At each end of a printer's hood a short rail joins the two long roof rails, and a pair of doors closes over its outer edge.
- It fits between the long rails, which are 1134 mm apart. Their M5 screws arrive 10 either side of its centreline, at mid-thickness, and reach 11 mm in.
- The long rails are 20 thick, and the roof sheet lies flat across all of them.
- A roof bar butts against the inner edge at mid-length, 80 from the outer edge. Its end has M5 threads 10 either side of the middle.
- The doors' stop plate hangs underneath on two M5 screws, 30 from the outer edge and 10 either side of the middle. Each door pulls on it with 30 N.
- The shut doors' sheets lie flat on the outer edge, so nothing may stand out of it.
- The roof sheet needs an M5 thread in the top, also 30 from the outer edge.
- The roof bar brings about 50 N.

We need 80 a year.

Top and underside both need threads 30 mm from the outer edge, and a 20 x 80 profile with slots every 20 mm has one there on each face. The rail is 6063-T6, sawn to 1134 mm and anodised black.

The long rails' screws meet the two middle cores, 10 mm either side of the centreline. These are tapped M5 at both ends, 15 mm deep for 11 mm of screw. The roof bar is held by two screws that cross the full 80 mm width at mid-length. Their counterbores in the outer edge are 6 mm deep. That takes them 0.5 mm past the slot's floor onto solid metal, and keeps the heads inside the edge.

The part in CadQuery (millimetres):

```python
"""Roof end rail. It runs along z from one end, with its section centred on x and y; the outer edge is at x = 40, mid-length at z = 567."""

import cadquery as cq

CLEAR = {3: 3.4, 4: 4.5, 5: 5.5, 6: 6.6, 8: 9}
HEADS = {
    "Cap": {3: (5.5, 3, 2.5), 4: (7, 4, 3), 5: (8.5, 5, 4), 6: (10, 6, 5), 8: (13, 8, 6)},
}


class B6:
    grid = 20
    mouth = 6.2
    lip = 1.5
    wide = 11
    knee = 3.2
    floor = 5.5
    core = 4.2
    tap = 5
    web = 1.7


BOTH = (-1, 1)


def cells(count, series):
    return [(k - (count - 1) / 2) * series.grid for k in range(count)]


FRAME_Y = 647
HOOD_SINK = 6  # counterbores of the hood's butt joints
HOOD_WIDE = 4 * B6.grid
HOOD_Y = FRAME_Y - HOOD_WIDE
BAR_CORES = [(x, 0) for x in cells(2, B6)]


def slot_corners(series):
    """A T-slot as (across, depth under the face)."""
    s = series
    half = [(s.mouth / 2, -1), (s.mouth / 2, s.lip), (s.wide / 2, s.lip), (s.wide / 2, s.knee), (s.wide / 2 - s.floor + s.knee, s.floor)]
    return half + [(-a, d) for a, d in half[::-1]]


def profile(nx, ny, series, length):
    """A slotted profile of nx by ny cells, with a core hole in each cell and hollows between them."""
    s, w, h = series, nx * series.grid / 2, ny * series.grid / 2
    neck, room, knee = s.grid / 2 - s.wide / 2 - s.web, s.floor, s.knee + 0.45 * s.web
    arm = [(room, h - knee - room + neck), (neck, h - knee), (neck, h - s.web), (-neck, h - s.web), (-neck, h - knee), (-room, h - knee - room + neck)]
    hollow = arm + [(-a, -b) for a, b in arm]

    cutouts = [[(x + a, b) for a, b in hollow] for x in cells(nx - 1, s)]
    for side in BOTH:
        cutouts += [[(x + a, side * (h - d)) for a, d in slot_corners(s)] for x in cells(nx, s)]
        cutouts += [[(side * (w - d), y + a) for a, d in slot_corners(s)] for y in cells(ny, s)]

    body = cq.Workplane("XY").rect(2 * w, 2 * h).extrude(length).edges("|Z").fillet(s.lip)
    for points in cutouts:
        body = body.cut(cq.Workplane("XY").polyline(points).close().extrude(length))
    cores = cq.Workplane("XY").rarray(s.grid, s.grid, nx, ny).circle(s.core / 2).extrude(length)
    return body.cut(cores)


nx = 4
ny = 1
series = B6
length = 2 * HOOD_Y

bar = profile(nx, ny, series, length)

for z0 in (0, length - 3 * series.tap):
    bar = bar.cut(
        cq.Workplane("XY", origin=(0, 0, z0))
        .pushPoints(BAR_CORES)
        .circle(series.tap / 2)
        .extrude(3 * series.tap)
    )

bar = (
    bar.copyWorkplane(cq.Workplane("YZ", origin=(HOOD_WIDE / 2, 0, HOOD_Y)))
    .pushPoints([(0, z) for z, _ in BAR_CORES])
    .cboreHole(CLEAR[series.tap], HEADS["Cap"][series.tap][0] + 1, HOOD_SINK)
)

result = bar
```
